The body of a robot gripper holds its actuator and guides two jaws that each press with 54 N, up to 70 mm above their racks. From the mounting face at z = 0, where four M3 threads at ±50° and ±130° and two 4 mm dowels at ±90° lie on a 64.6 mm circle, a 56 mm actuator 45 mm long has its output at z = 46.5, turning a 37 mm flange and, between the racks, a 29 mm pinion; its front face has six M3 threads evenly spaced on a 50 mm circle, the first at 0°, and its two plugs, 14.2 × 5.4 mm, point along ±x at z = 4.1; a 150 × 9 mm rail with holes at 20 mm pitch sits at z = 62. The jaws' sliders, 30 mm long, run with their centres 15.5 to 60.5 mm from the axis, and their racks pass between z = 56.5 and 62 with backs at y = ±20. A camera arm bolts on at y = -37.5 with two M3 screws at x = ±7.5, z = 10, and a dovetail 15 mm wide and 3.4 mm high from z = 24.5 to 33.5; the actuator runs warm, and 100 are made a year.

The grip tries to bend the rail's support, so barrel and beam are one PLA print. With the bore upright, the beam's layers run along its length.

The beam is 167 mm long and 22 × 7.5 mm in section. Taken alone, without the rail and its bed, it sees 54 × 70 / 206 mm³ = 18 MPa. Upright ends, 151 mm apart, stop the sliders at full opening.

A raised bed with 0.8 mm lips lines up the rail, which is screwed into six inserts. The rail's middle two holes lie over the pinion and stay empty. Lugs 0.4 mm behind the racks stop the teeth from pushing them out of mesh.

The actuator sits in a 56.5 mm bore under a 10.5 mm end wall, with four screws, as the other two places lie under the rail. Air gaps lie round it, except at the long screws and behind the pad; those toward +x and +y have vents, the one toward -x has none. Notches at the foot pass its plugs. Four long screws hold the barrel down. A pad takes the camera arm's screws and dovetail.

The model, in CadQuery:

```python
"""Gripper base."""

import math
import cadquery as cq

EDGE = 2  # corner radius of the vents
LEAD_IN = 0.5
FIT = 0.2  # play of dowels, rail and dovetail
POCKET_PLAY = 0.5  # round an actuator's case
M3_CLEAR, M3_SINK_D = 3.4, 6
INSERT_D = 4
INSERT_HOLE = 7.5
DOWEL_D, DOWEL_L = 4, 8
SMALL_D, SMALL_CASE_PCD = 56, 50  # DM-J4310
TIE_LOOP = 10
TIE_W = 2.5
TIE_T = 1
TIE_LIFT = 1
BARREL_D, BARREL_H, PAD_W, PAD_Y = 74, 56, 25, 37.5
GRIPPER_WALL, GRIPPER_GRIP, GRIPPER_OPENING = 10.5, 4.5, 39
GRIPPER_CASE_ANGLES = (60, 120, 240, 300)  # the other two lie under the rail
STAY_PCD, STAY_ANGLES, STAY_GRIP = 64.6, (50, 130, 230, 310), 50  # long screws into the mounting face
BARREL_PIN_ANGLES = (90, 270)  # dowels between mounting face and barrel
NOTCH_W, NOTCH_H = 15, 7
BARREL_AIR_D, BARREL_AIR_Z, BARREL_AIR_H = 67, 9, 34  # air gap round the actuator's case
BARREL_FLUTES = [range(-40, 41, 20), range(60, 121, 20), range(140, 221, 20)]  # its corners, in degrees
BARREL_VENT, BARREL_VENT_Z, BARREL_VENT_ANGLES = (6, 12), 32, (-5, 10, 25, 75, 90, 105)
BARREL_TIE_ANGLE, BARREL_TIE_Z = -30, 23.5  # it holds both leads, and so relieves the plugs of actuator and camera
BEAM_W, BEAM_H, BEAM_R = 22, 7.5, 2
STOP_T, STOP_H, STOP_R = 8, 17, 4
BED_W, BED_H, BED_LIP = 12, 6, 0.8
LUG_L, LUG_SPAN, LUG_R, LUG_PLAY = 17, 56, 5, 0.4
OPENING = 90
RAIL_W = 9
RAIL_SCREWS = (-30, 30, -70, -50, 50, 70)  # the middle two holes lie over the pinion
SLIDER_L = 30
SLIDER_W = 40
DOVETAIL_LAND = 0.8
FINGER_PROUD = 0.5  # the soft faces meet before the sliders do
HOLDER_Z = 5.5
HOLDER_SCREWS = [(x, 4.5) for x in (-7.5, 7.5)]
HOLDER_KEY, KEY_Z, KEY_L = (11, 15, 3.4), 19, 9  # dovetail that holds the foot down under the arm
JAW_X = (OPENING + SLIDER_L) / 2 + FINGER_PROUD
BEAM_L = 2 * JAW_X + SLIDER_L + 2 * STOP_T


def ring(pcd, angles):
    return [(pcd / 2 * math.cos(math.radians(a)), pcd / 2 * math.sin(math.radians(a))) for a in angles]


def block(length, width, height, z, y=None):
    """Box that stands at height z, centred on the z axis or with its low side at y."""
    return cq.Workplane("XY", origin=(0, y or 0, z)).box(length, width, height, centered=(True, y is None, False))


def level(z):
    return cq.Workplane("XY", origin=(0, 0, z))


def air_gap(d, z, height):
    """A ring of air that keeps the warm case off the wall."""
    c = (d - SMALL_D) / 2
    return (
        cq.Workplane("XZ")
        .polyline([
            (0, z), (d / 2 - c, z), (d / 2, z + c),
            (d / 2, z + height - c), (d / 2 - c, z + height), (0, z + height),
        ])
        .close()
        .revolve(360, (0, 0, 0), (0, 1, 0))
    )


def dovetail(size, play=0):
    """Section of a dovetail that stands on the x axis."""
    neck, wide, high = size
    half = [(neck / 2 + play, 0), (wide / 2 + play, high - DOVETAIL_LAND), (wide / 2 + play, high + play)]
    return half + [(-x, y) for x, y in reversed(half)]


base = (
    cq.Workplane("XY")
    .circle(BARREL_D / 2)
    .extrude(BARREL_H)
    .union(block(PAD_W, PAD_Y, BARREL_H, 0, y=-PAD_Y))
)

# beam with a stop at each end
beam = (
    block(BEAM_L, BEAM_W, BEAM_H + STOP_H, BARREL_H - BEAM_H)
    .edges("|Y and >Z")
    .fillet(STOP_R)
    .faces("|Y")
    .edges("not <Z")
    .fillet(BEAM_R)
    .cut(block(BEAM_L - 2 * STOP_T, BEAM_W, STOP_H, BARREL_H))
)

# the rail's bed, with a lip on each side
bed = block(BEAM_L - 2 * STOP_T, BED_W, BED_H + BED_LIP, BARREL_H).cut(
    block(BEAM_L - 2 * STOP_T, RAIL_W + FIT, BED_LIP, BARREL_H + BED_H)
)

# they hold the racks in mesh
lugs = (
    block(LUG_L, LUG_SPAN, BED_H, BARREL_H)
    .edges("|X and >Z")
    .fillet(LUG_R)
    .cut(block(LUG_L, SLIDER_W + 2 * LUG_PLAY, BED_H, BARREL_H))
)

base = base.union(beam).union(bed).union(lugs)

# pocket for the actuator's case, with the opening and the screws in its end wall
pocket_d = SMALL_D + POCKET_PLAY
base = (
    base.faces("<Z")
    .workplane(origin=(0, 0, 0))
    .cskHole(pocket_d, pocket_d + 2 * LEAD_IN, 90, BARREL_H - GRIPPER_WALL)
    .copyWorkplane(level(BARREL_H + BED_H + BED_LIP))
    .hole(GRIPPER_OPENING)
    .copyWorkplane(level(BARREL_H))
    .pushPoints(ring(SMALL_CASE_PCD, GRIPPER_CASE_ANGLES))
    .cboreHole(M3_CLEAR, M3_SINK_D, GRIPPER_WALL - GRIPPER_GRIP)
)

# screws, dowels and inserts
dowel_hole_d = DOWEL_D + FIT
base = (
    base.copyWorkplane(level(BARREL_H))
    .pushPoints(ring(STAY_PCD, STAY_ANGLES))
    .cboreHole(M3_CLEAR, M3_SINK_D, BARREL_H - STAY_GRIP)
    .copyWorkplane(level(BARREL_H + BED_H))
    .pushPoints([(x, 0) for x in RAIL_SCREWS])
    .hole(INSERT_D, INSERT_HOLE)
    .copyWorkplane(cq.Workplane("XZ", origin=(0, -PAD_Y, HOLDER_Z)))
    .pushPoints(HOLDER_SCREWS)
    .hole(INSERT_D, INSERT_HOLE)
    .faces("<Z")
    .workplane(origin=(0, 0, 0))
    .pushPoints(ring(STAY_PCD, BARREL_PIN_ANGLES))
    .cskHole(dowel_hole_d, dowel_hole_d + 2 * LEAD_IN, 90, DOWEL_L / 2 + FIT)
)

# notches for the plugs
base = base.cut(block(2 * BARREL_D, NOTCH_W, NOTCH_H, 0))

# tunnel for a cable tie
tunnel = (
    cq.Workplane("XZ", origin=(BARREL_D / 2 + TIE_LIFT, 0, BARREL_TIE_Z))
    .circle(TIE_LOOP / 2 + TIE_T + 0.6)
    .circle(TIE_LOOP / 2)
    .extrude(TIE_W / 2 + 0.5, both=True)
    .rotate((0, 0, 0), (0, 0, 1), BARREL_TIE_ANGLE)
)
base = base.cut(tunnel)

key_z = HOLDER_Z + KEY_Z
key = (
    cq.Workplane("XY", origin=(0, -PAD_Y, key_z))
    .polyline(dovetail(HOLDER_KEY, FIT))
    .close()
    .extrude(KEY_L + LEAD_IN)
)
entry_h = KEY_L + 2 * LEAD_IN
# the holder's dovetail enters here
entry = block(HOLDER_KEY[1] + 2 * LEAD_IN, HOLDER_KEY[2] + FIT, entry_h, key_z - entry_h, y=-PAD_Y)
base = base.cut(key).cut(entry)

# The wall stays whole round the long screws and behind the pad.
for angles in BARREL_FLUTES:
    flute = (
        cq.Workplane("XY")
        .polyline([(0, 0)] + ring(BARREL_AIR_D - FIT, angles))
        .close()
        .extrude(BARREL_H)
    )
    base = base.cut(air_gap(BARREL_AIR_D, BARREL_AIR_Z, BARREL_AIR_H).intersect(flute))

# slots through the round wall
vent = (
    cq.Workplane("YZ", origin=(BARREL_D / 4, 0, BARREL_VENT_Z))
    .rect(*BARREL_VENT)
    .extrude(BARREL_D / 2)
    .edges("|X")
    .fillet(EDGE)
)
for angle in BARREL_VENT_ANGLES:
    base = base.cut(vent.rotate((0, 0, 0), (0, 0, 1), angle))

result = base
```
